A linear actuator raises each side brush of a floor sweeper by pulling up on a 6 mm pin, and a pair of these parts, 21 mm apart, connects the pin to the brush's lever. With the pin as datum, the lever's flat steel top is 43 mm below. The actuator pulls with up to 500 N, shared by the pair. When a sill pushes the lowered brush up, the lever must be free to rise 20 mm without moving the pin. At the top of the stroke the actuator's 33 mm round body ends 18 mm above the pin, while the lever has tilted by 14 degrees. Four go into each machine, 1,200 a year, in dry dust.

Lifting has to be positive and yielding upward has to be free, so the pin runs in an upright slot. The brush's weight keeps the pin at the slot's top; a sill lifts the lug, and the pin slides down the slot by up to 20 mm. The slot is 6.3 mm wide for the 6 mm pin.

The lug is laser-cut from 4 mm S235 and welded by its 38 mm foot to the lever. Each lug takes 250 N, which is 250 / (6 × 4) = 10 MPa on the slot's end.

Its top stands only 11 mm above the pin, with rounded corners, because the actuator's body comes down to 18 mm and would meet a taller lug. That still leaves almost 8 mm of steel over the slot. The outline is flat, with no bends, so both lugs of a pair are the same piece.

The part in build123d (millimetres):

```python
"""Lift lug, drawn at its height in the machine: z is up from the floor, and the pin, at the slot's top, is at x = -325, z = 224."""

import math
from build123d import *

OUTER_FACE_Z = 132
ARM_T = 6
BUSH_FLANGE = 1.5
KNUCKLE_H = 40
FLOAT = 20  # slots at the actuators' pins let a ramp or sill push the disc brushes up
ACTUATOR_SHUT = 155
ACTUATOR_Z = 410
LUG_T = 4
FRONT_ACTUATOR_X, FRONT_ACTUATOR_Y, ROLLER_ACTUATOR_X, ROLLER_ACTUATOR_Y = -325, 265, 330, -265
SIDES = -1, 1  # left, right


def side_plane(y):
    """Sketches read (x, z); they extrude toward -y."""
    return Plane((0, y, 0), (1, 0, 0), (0, -1, 0))


def outline(*corners):
    """A face through corners (u, v) or (u, v, radius)."""
    face = Face(Wire.make_polygon([c[:2] for c in corners]))
    for c in corners:
        if len(c) > 2:
            face = face.fillet_2d(c[2], [min(face.vertices(), key=lambda v: math.dist((v.X, v.Y), c[:2]))])
    return face if face.normal_at().Z > 0 else -face


def link(a, ra, b, rb):
    """Two circles and the tangents between them."""
    a, b = Vector(a), Vector(b)
    along = (b - a).normalized()
    turn = math.degrees(math.acos((ra - rb) / (b - a).length))
    p, q = along.rotate(Axis.Z, turn), along.rotate(Axis.Z, -turn)
    return Face(Wire([Edge.make_three_point_arc(a + p * ra, a - along * ra, a + q * ra), Edge.make_line(a + q * ra, b + q * rb),
                      Edge.make_three_point_arc(b + q * rb, b + along * rb, b + p * rb), Edge.make_line(b + p * rb, a + p * ra)]))


def slot(a, b, width):
    return link(a, width / 2, b, width / 2)


KING_PIN_TOP = KNUCKLE_H / 2 + BUSH_FLANGE
KNUCKLE_Z = OUTER_FACE_Z + KING_PIN_TOP
FINGER_Z = KNUCKLE_Z + KING_PIN_TOP
ACTUATOR_AT = [*((FRONT_ACTUATOR_X, s * FRONT_ACTUATOR_Y) for s in (*SIDES, 0)), (ROLLER_ACTUATOR_X, ROLLER_ACTUATOR_Y)]  # left and right outer brush, nose brushes, roller
ACTUATOR_OUT = 31, 31, 29, 17  # its end switches are set to both ends of a lift's range
EYES = [(x, y, ACTUATOR_Z - ACTUATOR_SHUT - out) for (x, y), out in zip(ACTUATOR_AT, ACTUATOR_OUT)]


def slotted_lug(foot, eye, low):
    """Its weight hangs a lift on the pin, at the top of the slot."""
    with BuildPart() as lug:
        with BuildSketch(side_plane(LUG_T / 2)):
            add(outline(*foot, (eye[0] + 12, eye[1] + 11, 9), (eye[0] - 11, eye[1] + 11, 9)))
            add(slot(eye, low, 6.3), mode=Mode.SUBTRACT)
        extrude(amount=LUG_T)
    return lug.part


x, _, z = EYES[0]

result = slotted_lug([(x - 16, FINGER_Z + ARM_T), (x + 22, FINGER_Z + ARM_T)], (x, z), (x, z - FLOAT))
```
